Spray and hose water must stay out of the joint between a drone's nylon body and the cover screwed under its electronics well. The well is a hexagon 132 mm across flats, and in places the body offers only a 3 mm wide land round it; the cover's flange is flat, 142 mm across flats, and stops on four pads that leave a gap of 1.3 mm. Those pads are 8.6 mm across and stand 86 mm from the centre, in line with four of the hexagon's corners, and the cover comes off for repairs, so the seal should stay with it.

With a fixed gap of 1.3 mm and light M3 screws, the seal has to be soft. Self-adhesive closed-cell foam, 2 mm thick, is squeezed by 35%, and takes up unevenness in two moulded faces. A solid rubber ring of that thickness would push back much harder and could bow the flange between its screws.

The ring follows the well's edge, 132 mm across flats inside and 140 mm outside. Its 4 mm width covers the body's 3 mm land with 1 mm to spare.

The outer corners are rounded to 7 mm, which keeps them about 2 mm clear of the pads. The adhesive holds the ring on the cover when that comes off. A steel-rule die cuts the whole shape in one stroke, with no joint that could leak.

The model, in build123d:

```python
"""Well seal."""

import math
from build123d import *

WELL = 66
SEAL_W = 4
WELL_SEAL_T = 2
CUT = Mode.SUBTRACT


def polar(r, angle, aside=0):
    a = math.radians(angle)
    return r * math.cos(a) - aside * math.sin(a), r * math.sin(a) + aside * math.cos(a)


def outline(points, plane=Plane.XY, radius=0):
    clockwise = sum(a[0] * b[1] - a[1] * b[0] for a, b in zip(points, points[1:] + points[:1])) < 0
    with BuildSketch(plane) as flat:
        Polygon(*(points[::-1] if clockwise else points), align=None)
        if radius:
            fillet(flat.vertices(), radius)
    return flat.sketch


def hexagon(half):
    return [polar(half / math.cos(math.pi / 6), 60 * k) for k in range(6)]


with BuildPart() as seal:
    with BuildSketch():
        add(outline(hexagon(WELL + SEAL_W), radius=7))
        add(outline(hexagon(WELL), radius=3), mode=CUT)
    extrude(amount=WELL_SEAL_T)

result = seal.part
```
